The far end of a robot's forearm tube needs an end piece on which the first wrist can be fitted and taken off again, one way round only. From the wrist housing's end face, the housing offers a Ø68 socket 10.4 deep, with eight countersunk holes for M3 screws 4.2 inside the face, at 34.5° and then every 45° from 67.5 to 337.5°; in the other direction the aluminium tube ends 1.5 from that face, Ø75 outside and bored to Ø71.8 for a depth of 23. The joint sees up to 28 N m in any direction, wires with plugs run through it and are tied to a 10 mm square mount stuck in its bore, and 6,000 pieces are made a year.

One turned ring does both jobs: a spigot for the wrist and a bonded lap for the tube. It is 6061-T6, aluminium like the tube, so the bond doesn't work against unequal expansion.

The spigot is Ø67.96 and 8 long. Its bore of Ø58 leaves a wall of 5, enough thread for the M3 screws and room for wires and tie mount. Twisted with 28 N m, each of the eight screws takes 28 / (0.034 × 8) = 103 N. Bent with 28 N m, the most loaded one takes up to twice that, 206 N, still little for an M3. The hole at 34.5° is out of step, so the wrist can't go on turned.

A collar 1.5 thick, at the tube's Ø75, is the stop for both neighbours. On the lap, a 3 mm land centres the tube and the rest leaves 0.08 for glue. That bond, 18.7 long, has 4,200 mm². Twisted, it is sheared at 28,000 / (4,200 × 35.8) = 0.19 MPa, and bent, at up to twice that, 0.37 MPa, still little for a structural glue. The bore opens to Ø68 in the lap to save weight.

The part in OpenSCAD (millimetres):

```openscad
// Forearm spigot.

$fn = 192;

LEAD_IN = 0.5;
EDGE = 0.3;
SLIP = 0.02;  // play a side, taken off the shaft: in a pilot or under retaining compound
BOND = 0.04;  // and in a glued seat
SPIGOT_R = 34;
SPIGOT_LENGTH = 8;
COLLAR_LENGTH = 8.4;
RADIAL_SCREWS = 8;
KEY_SCREW = 12;  // one screw of each ring stands this many degrees out of step, so that a wrist goes on one way only

FORE_TUBE_R = 37.5;
FORE_TUBE_WALL = 2;
FORE_TUBE_LAP = 22;
FORE_TUBE_LAP_BORE = 34;
WRIST_RING_COLLAR = 1.5;
WRIST_RING_BORE = 29;

// the tubes' seats are bored; a land centres each lap in its glue
SEAT_CUT = 0.4;
LAP_LAND = 3;
LAP_CHAMFER = 0.8;

SCREW_D = 3;
THREAD = 6.5;
eps = 0.1;

seat_r = FORE_TUBE_R - FORE_TUBE_WALL + SEAT_CUT;
land_r = seat_r - SLIP;
lap_r = seat_r - 2 * BOND;
spigot_r = SPIGOT_R - SLIP;
tip = WRIST_RING_COLLAR + FORE_TUBE_LAP;

module wrist_ring_section() {
    polygon([
        [WRIST_RING_BORE, -SPIGOT_LENGTH + LEAD_IN],
        [WRIST_RING_BORE + LEAD_IN, -SPIGOT_LENGTH],
        [spigot_r - LEAD_IN, -SPIGOT_LENGTH],
        [spigot_r, -SPIGOT_LENGTH + LEAD_IN],
        [spigot_r, 0],
        [FORE_TUBE_R, 0],
        [FORE_TUBE_R, WRIST_RING_COLLAR],
        // From the shoulder to the tip: the centring land, then the glue line.
        [land_r, WRIST_RING_COLLAR],
        [land_r, WRIST_RING_COLLAR + LAP_LAND],
        [lap_r, WRIST_RING_COLLAR + LAP_LAND + EDGE],
        [lap_r, tip - LAP_CHAMFER],
        [lap_r - LAP_CHAMFER, tip],
        [FORE_TUBE_LAP_BORE + LEAD_IN, tip],
        [FORE_TUBE_LAP_BORE, tip - LEAD_IN],
        [FORE_TUBE_LAP_BORE, 5],
        [WRIST_RING_BORE, 1]
    ]);
}

// threads are plain, at their major diameter
module spigot_holes(z) {
    for (k = [0 : RADIAL_SCREWS - 1])
        rotate([0, 0, (k + 0.5) * 360 / RADIAL_SCREWS + (k == 0 ? KEY_SCREW : 0)])
            translate([SPIGOT_R + eps, 0, z])
                rotate([0, -90, 0])
                    cylinder(d = SCREW_D, h = THREAD + eps);
}

difference() {
    rotate_extrude() wrist_ring_section();
    spigot_holes(-COLLAR_LENGTH / 2);
}
```
